- Passes the level from one parallelogram to the next at a robot's elbow. It swings freely on the elbow shaft and drives nothing.
- Datum: elbow axis, x forward, y up, z outward from the arm's middle plane.
- Shaft: 60 mm, with two taper roller bearings 60 × 100 × 30. The lower arm's fork ends at z = 212; the shaft, with its lock nut, ends at z = 356.5. An 80 mm sleeve on the shaft comes out of the fork and ends at z = 228, against the first bearing's inner ring. A lip seal 80 × 100 × 10 in the hub runs on it.
- Rod pivots at (−390, 215) and (235, 230). Both rods' eyes lie between z = 219 and 295. Each turns on a pin with a 50 mm shank and a 78 mm flange, held from its far end by a 66 mm plate.
- Load in work: 1,200 N m of levelling moment, which makes 14 kN in the front rod and 7.5 kN in the rear. A drive at full torque can quadruple this, rarely.
- Mass: 25 kg at most, since the shoulder carries it.
- Greased bearings, oily air. 300 a year.

Three pivots in one plane call for a flat triangular plate. In iron it would weigh about 34 kg, so it is A356, at an estimated 13 kg. Sand casting suits the volume and lets the plate be pocketed from both sides. A rim about 18 mm wide carries the forces between the bosses. The web is 26 mm thick, and 12 mm in the pocket at its middle.

The rods lie inboard, so the pin bosses start at z = 298, 3 mm beyond the eyes, and are 66 mm long to hold the shanks. The hub runs from z = 216 to 364. That length sets the bearings 56 mm apart, back to back, and steadies the plate against rods that pull beside its plane. The hub is bored through in one pass, with a circlip groove behind each outer ring, a grease hole between them and a 112 mm seat for a cap over the nut.

The model, in build123d:

```python
"""Bell crank."""

from collections import namedtuple
from functools import cache
from math import acos, atan2, cos, degrees, dist, radians, sin, tan
from build123d import *

REAR_PIN, FRONT_PIN = (-390, 215), (235, 230)  # short sides of the two levelling parallelograms
DRAFT = 1.5
STOCK = 4  # on cast faces that are machined
LEAD = 1  # lead-in chamfers
TIGHT = 0.03  # comes off the seats of outer rings (N7)
PITCH = {3: 0.5, 4: 0.7, 5: 0.8, 6: 1, 8: 1.25, 10: 1.5, 12: 1.75, 16: 2, 20: 2.5}
Taper = namedtuple("Taper", "bore od width cup cone roller count angle lean apex along")
HUB_BEARING = Taper(60, 100, 30, 23, 30, 9.4, 23, 14.83, 13.3, -157.7, 176.5)  # 33112
HUB_BORE = HUB_BEARING.od - TIGHT
Circlip = namedtuple("Circlip", "groove slot thickness inside")
HUB_CLIP = Circlip(103.5, 3.15, 3, 87)
EYE_W = 76
BOSS_R, BOSS_W, BOSS_DEEP, BOSS_ROOM, BOSS_CORE, PIVOT_GAP = 49, 66, 29, 67, 42, 3
PIN_SHANK = 50
PIN_FLANGE = 78
PIN_SUNK = 6
CAP_D, CAP_T, CAP_SUNK = 70, 5, 5
LINK_Z = 219  # inner face of the levelling links' eyes
POST_Z = LINK_Z + EYE_W + PIVOT_GAP
HUB_SEAT = 42
HUB_CORE = 88
HUB_GAP = 4
WRIST_HALF = 70
FORK_HALF = 212
HUB_CAP_D = 112
BELL_HUB_R = 72
SHORT_SPACER = 2 * (WRIST_HALF - HUB_SEAT)


def polar(r, angle, x=0, y=0):
    return x + r * cos(radians(angle)), y + r * sin(radians(angle))


def corners(points, r=0):
    """The circles (x, y, r) that round an anticlockwise polygon; a point may carry its own radius. Hollow corners get a negative one."""
    circles = []
    for a, b, c in zip([points[-1], *points], points, [*points[1:], points[0]]):
        u, v = ((Vector(*p[:2]) - Vector(*b[:2])).normalized() for p in (a, c))
        radius = b[2] if len(b) > 2 else r
        centre = Vector(*b[:2]) + (u + v).normalized() * (radius / sin(acos(u.dot(v)) / 2))
        circles.append((centre.X, centre.Y, radius if v.cross(u).Z > 0 else -radius))
    return circles


def cove(a, b, r):
    """The hollow arc that leads from circle a to circle b."""
    gap, p, q = dist(a[:2], b[:2]), a[2] + r, b[2] + r
    return *polar(p, degrees(atan2(b[1] - a[1], b[0] - a[0]) - acos((gap * gap + p * p - q * q) / (2 * gap * p))), *a[:2]), -r


def belt(circles, inset=0.0):
    """The arcs (x, y, r, first angle, sweep) of a belt that runs anticlockwise round the circles."""
    ways = [degrees(atan2(b[1] - a[1], b[0] - a[0]) - acos(round((a[2] - b[2]) / dist(a[:2], b[:2]), 12))) for a, b in zip(circles, [*circles[1:], circles[0]])]
    return [(x, y, r - inset, come, (go - come) % 360 if r > inset else -((come - go) % 360)) for (x, y, r), come, go in zip(circles, [ways[-1], *ways], ways)]


def outline(circles, inset=0.0, plane=Plane.XY):
    """The face within such a belt."""
    if len(circles) == 1:
        return plane * Face(Wire.make_circle(circles[0][2] - inset, Plane((*circles[0][:2], 0))))
    arcs, edges = belt(circles, inset), []
    for (x, y, r, come, sweep), (u, v, s, go, _) in zip(arcs, [*arcs[1:], arcs[0]]):
        edges.append(Edge.make_three_point_arc(*[polar(r, come + sweep * k / 2, x, y) for k in range(3)]))
        if dist(polar(r, go, x, y), polar(s, go, u, v)) > 0.001:
            edges.append(Edge.make_line(polar(r, go, x, y), polar(s, go, u, v)))
    return plane * Face(Wire(edges))


def drafted(circles, low, parting, high, edge=0, plane=Plane.XY, inset=0, draft=DRAFT):
    """A body that is widest at its parting and tapers to low and high, where its edges are rounded."""
    levels = sorted({low, parting, high})
    with BuildPart() as body:
        loft([outline(circles, inset + abs(z - parting) * tan(radians(draft)), plane.offset(z)) for z in levels], ruled=True)
        if edge:
            rims = body.edges().group_by(Axis(plane.origin, plane.z_dir))
            fillet([e for z, rim in ((low, rims[0]), (high, rims[-1])) if z != parting for e in rim], edge)
    return body.part.solid()


Cut = namedtuple("Cut", "kind side level spots d depth cored turn", defaults=(0, 0))


def way(side):
    return Vector(*[(axis == side[1]) * (1 if side[0] == "+" else -1) for axis in "XYZ"])


def on(side, level, spots):
    """Places on a face, with z pointing out of it."""
    k = "XYZ".index(side[1])
    return [Plane((*spot[:k], level, *spot[k:]), x_dir=(0, 1, 0) if k == 0 else (1, 0, 0), z_dir=way(side)).location for spot in spots]


def mouths(cut):
    return [Rot(0, 0, cut.turn) * place for place in on(cut.side, cut.level, cut.spots)]


def tap_drill(cut):
    """Diameter and depth of a tapped hole's core."""
    return round(cut.d - PITCH[cut.d] + 0.01, 1), cut.depth + 3 * PITCH[cut.d]


def machine(cuts):
    """Cuts the features into the part that is being built."""
    tools = []
    for cut in cuts:
        r, deep = cut.d / 2, cut.depth
        if cut.kind == "slot":
            ends = [place.position for place in mouths(cut)]
            tools.append(Solid.extrude(outline([(end.X, end.Y, r) for end in ends], plane=Plane.XY.offset(cut.level)), -deep * way(cut.side)))
            continue
        if cut.kind == "face":
            flank = [(r, deep), (r, 0)]
        elif cut.kind in ("seat", "mouth"):
            flank = [(r + LEAD, 0), (r, -LEAD), (r, -deep)]
        elif cut.kind.endswith("tap"):
            core, drilled = tap_drill(cut)
            flank = [(r, 0), (r, -deep), (core / 2, -deep), (core / 2, -drilled)]
        else:
            flank = [(r, 0), (r, -deep)]
        inner = cut.cored if cut.kind == "groove" else 0
        tool = turned([(inner, flank[0][1]), *[(2 * x, z) for x, z in flank], (inner, flank[-1][1])])
        tools += [place * tool for place in mouths(cut)]
    add(tools, mode=Mode.SUBTRACT)


def turned(profile):
    """A body of revolution about Z from its (diameter, z) corners."""
    with BuildPart() as body:
        with BuildSketch(Plane.XZ):
            with BuildLine():
                Polyline([(d / 2, z) for d, z in profile], close=True)
            make_face()
        revolve(axis=Axis.Z)
    return body.part


def other(side):
    return ("-" if side[0] == "+" else "+") + side[1]


def pin_seat(side, level, spots, width=BOSS_W):
    """Takes a link pin's flange and its pressed shank."""
    return [Cut("face", side, level, spots, 2 * BOSS_R + 2, STOCK), Cut("bore", side, level, spots, PIN_FLANGE + 1, PIN_SUNK, BOSS_CORE - 2),
            Cut("seat", side, level - sum(way(side)) * PIN_SUNK, spots, PIN_SHANK, width - BOSS_DEEP - PIN_SUNK + STOCK + 1, BOSS_CORE)]


def boss_cuts(side, level, spots, sunk=0, width=BOSS_W):
    """A link pin's boss: the pin enters from side, its end plate and cap from behind."""
    back = level - sum(way(side)) * width
    return [*pin_seat(side, level, spots, width),
            Cut("face", other(side), back, spots, 2 * BOSS_R + 2, STOCK), Cut("bore", other(side), back, spots, BOSS_ROOM, BOSS_DEEP, BOSS_CORE - 2),
            Cut("seat", other(side), back, spots, CAP_D, CAP_T + sunk, BOSS_ROOM)]


def boss_core(spot, low, width=BOSS_W):
    return drafted([(*spot, BOSS_CORE / 2 + 0.5)], low - 25, low + BOSS_W / 2, low + width + 25, draft=1.2)


def clamp_holes(side, level, spots, depth):
    """Reamed in one jig for M6 fitted bolts, which hold and locate a casting in all its set-ups"""
    return Cut("clamp", side, level, spots, 7, depth)


def line_bore(spot, low, high, boss_r, d, cored, wall=None):
    """Faced and roughed from both ends, then bored right through from one."""
    ends = [cut for side, level in (("+Z", high), ("-Z", low)) for cut in (
        Cut("face", side, level, [spot], 2 * boss_r + 2, STOCK, cored - 2), Cut("mouth", side, level, [spot], d, (wall or (high - low) / 2) + 1, cored))]
    return [*ends, Cut("line", "-Z", low, [spot], d, high - low)]


def hub_cuts(spot, low, high, radius, between):
    """One bore for two taper roller bearings and the seal at its inner end, with a circlip behind each cup and a grease nipple between them."""
    first = low + HUB_SEAT
    return [*line_bore(spot, low, high, radius, HUB_BORE, HUB_CORE), Cut("jig tap", "-Y", -radius, [(spot[0], first + between / 2)], 10, radius - HUB_BEARING.od / 2 + 4),
            *[Cut("recess", side, level + sum(way(side)) * (HUB_CLIP.slot - HUB_CLIP.thickness), [spot], HUB_CLIP.groove, HUB_CLIP.slot, HUB_BORE)
              for side, level in (("-Z", first), ("+Z", first + between))]]


CENTRE = [(0, 0)]
BELL_IN, BELL_OUT, BELL_MID = FORK_HALF + HUB_GAP, POST_Z + BOSS_W, POST_Z + BOSS_W / 2


@cache
def bell_crank_body():
    front, rear = (*FRONT_PIN, BOSS_R - 4), (*REAR_PIN, BOSS_R - 4)
    rim = [(0, 0, BELL_HUB_R - 4), front, cove(front, rear, 1300), rear]
    pocket = corners([(-10, 62, 24), (125, 192, 9), (-205, 170, 9)])
    with BuildPart() as crank:
        add(drafted(rim, POST_Z + 5, BELL_MID, BELL_OUT - 5, 7))
        add(drafted(rim, BELL_OUT - 15, BELL_OUT, BELL_OUT, 4, inset=18, draft=6), mode=Mode.SUBTRACT)
        add(drafted(pocket, BELL_MID + 4, BELL_OUT - 14, BELL_OUT - 14, 4, draft=6), mode=Mode.SUBTRACT)
        add(drafted(rim, POST_Z, POST_Z, BELL_MID - 8, 4, inset=18, draft=6), mode=Mode.SUBTRACT)
        add(drafted([(0, 0, BELL_HUB_R)], BELL_IN - STOCK, BELL_MID, BELL_OUT + STOCK))
        for pin in (FRONT_PIN, REAR_PIN):
            add(drafted([(*pin, BOSS_R)], POST_Z - STOCK, BELL_MID, BELL_OUT + STOCK))
    return crank.part


def bell_crank_rooms():
    return [drafted([(0, 0, HUB_CORE / 2 + 2)], BELL_IN - 30, BELL_MID, BELL_OUT + 30, draft=1.2), boss_core(FRONT_PIN, POST_Z), boss_core(REAR_PIN, POST_Z)]


BELL_CRANK_CUTS = [clamp_holes("+Z", BELL_MID + 4, [(-12, 92), (85, 174), (-140, 160)], 14),
                   *hub_cuts((0, 0), BELL_IN, BELL_OUT, BELL_HUB_R - 1, SHORT_SPACER), Cut("seat", "+Z", BELL_OUT, CENTRE, HUB_CAP_D, CAP_T, HUB_BEARING.od),
                   *boss_cuts("-Z", POST_Z, [REAR_PIN]), *boss_cuts("-Z", POST_Z, [FRONT_PIN], CAP_SUNK)]

with BuildPart() as crank:
    add(bell_crank_body())
    add(bell_crank_rooms(), mode=Mode.SUBTRACT)
    machine(BELL_CRANK_CUTS)

result = crank.part
```
